The drone's petrol tank stands in an open-topped box that catches leaks. Please design the lid that shuts the box and holds the tank down. x runs aft from the nose, y from the centre line, z up.

- Box inside: x 596 to 840, 118 wide, corners R3. Its rim is 3.5 wide, top at z 283.
- A foam seal, 3 wide and 1.5 thick, is squeezed to 1 mm under the lid.
- Tank top: z 278.6, x 597 to 823. Full it weighs 1.75 kg; allow 65 N upward.
- Its 44 mm cap, centred at x 770, and the hose elbows reach z 297. Hoses run aft to x 829, and one slopes forward from x 736, z 293 to x 717, z 281. This 5 mm hose then lies on the tank, forward to x 610 and back aft at y -36.
- Two 20 mm straps cross the lid at x 650 and 790.
- The wing's electric plugs lie over the lid's front, x 590 to 600, from z 287 up. Petrol must not reach them.
- The lid enters from above through x 591 to 845, 130 wide.
- Petrol and its vapour. Six a year.

The lid has to seal, press on the tank and clear its fittings. I print it in one piece from PA12 powder, and two-pack paint closes the pores against petrol.

The plate is 1.5 mm thick and covers the box's rim: 251 x 125 mm, which passes the opening above. Its underside is at z 284, so the seal closes to 1 mm. A skirt 3 mm deep stands 0.3 mm inside the box and places the lid.

Two ribs at y ±44 fill the 5.4 mm down to the tank. They are 206 mm long, so the 65 N from the tank spread along its top and pass up to the straps. The 5 mm hose on the tank runs between them, 4 mm from the nearer rib and 0.4 mm under the plate.

Only the cap, the elbows and the hoses next to them need more height. A dome 54 mm wide rises over them to z 300 with 1.3 mm walls, which leaves about 1.5 mm above the elbows. Its front is a ramp from x 708 to 738 that follows the sloping hose.

CAD program (CadQuery, mm):

```python
"""Liner lid. Two straps draw it down on its seal, until its ribs hold the tank. The wing's plugs lie above it, in the dry."""

import cadquery as cq

SIDES = (-1, 1)  # left, right
PRINT_WALL = 1.3
SEAL = 1
FLOOR_Z = 190
LINER_X, LINER_W, LINER_R, LINER_TOP, LINER_RIM = (596, 840), 118, 3, 283, 3.5  # inside; the rim's width
LINER_RIB_Y = 44
LID_T = 1.5
LID_SKIRT = 3
DOME_X, DOME_W, DOME_TOP = (708, 738, 836), 54, 300  # over the tank's cap: foot and top of its ramp, and its end
TANK = (226, 116, 86)
TANK_X = 710
LINER_FLOOR = FLOOR_Z + PRINT_WALL
TANK_Z, LID_Z = LINER_FLOOR + PRINT_WALL, LINER_TOP + SEAL
LID_TOP = LID_Z + LID_T


def liner_block(grow, z, height):
    """The liner's inside in plan, grown by so much, as a block that stands on z."""
    start, end = LINER_X
    return (
        cq.Workplane("XY", origin=((start + end) / 2, 0, z))
        .box(end - start + 2 * grow, LINER_W + 2 * grow, height, centered=(True, True, False))
        .edges("|Z")
        .fillet(LINER_R + grow)
    )


def dome(wall):
    """The dome's outside, or with a wall, its hollow."""
    foot, ramp, end = DOME_X
    return (
        cq.Workplane("XZ")
        .polyline([
            (foot + 3 * wall, LID_Z),
            (end - wall, LID_Z),
            (end - wall, DOME_TOP - wall),
            (ramp + wall / 2, DOME_TOP - wall),
            (foot + 3 * wall, LID_TOP),
        ])
        .close()
        .extrude(DOME_W / 2 - wall, both=True)
    )


skirt = liner_block(-0.3, LID_Z - LID_SKIRT, LID_SKIRT).cut(
    liner_block(-0.3 - PRINT_WALL, LID_Z - LID_SKIRT, LID_SKIRT)
)

rib_z = TANK_Z + TANK[2]
ribs = (
    cq.Workplane("XY", origin=(TANK_X, 0, rib_z))
    .pushPoints([(0, s * LINER_RIB_Y) for s in SIDES])
    .box(TANK[0] - 20, 3, LID_Z - rib_z, centered=(True, True, False))
)

result = (
    liner_block(LINER_RIM, LID_Z, LID_T)
    .union(skirt)
    .union(ribs)
    .union(dome(0))
    .cut(dome(PRINT_WALL))
)
```
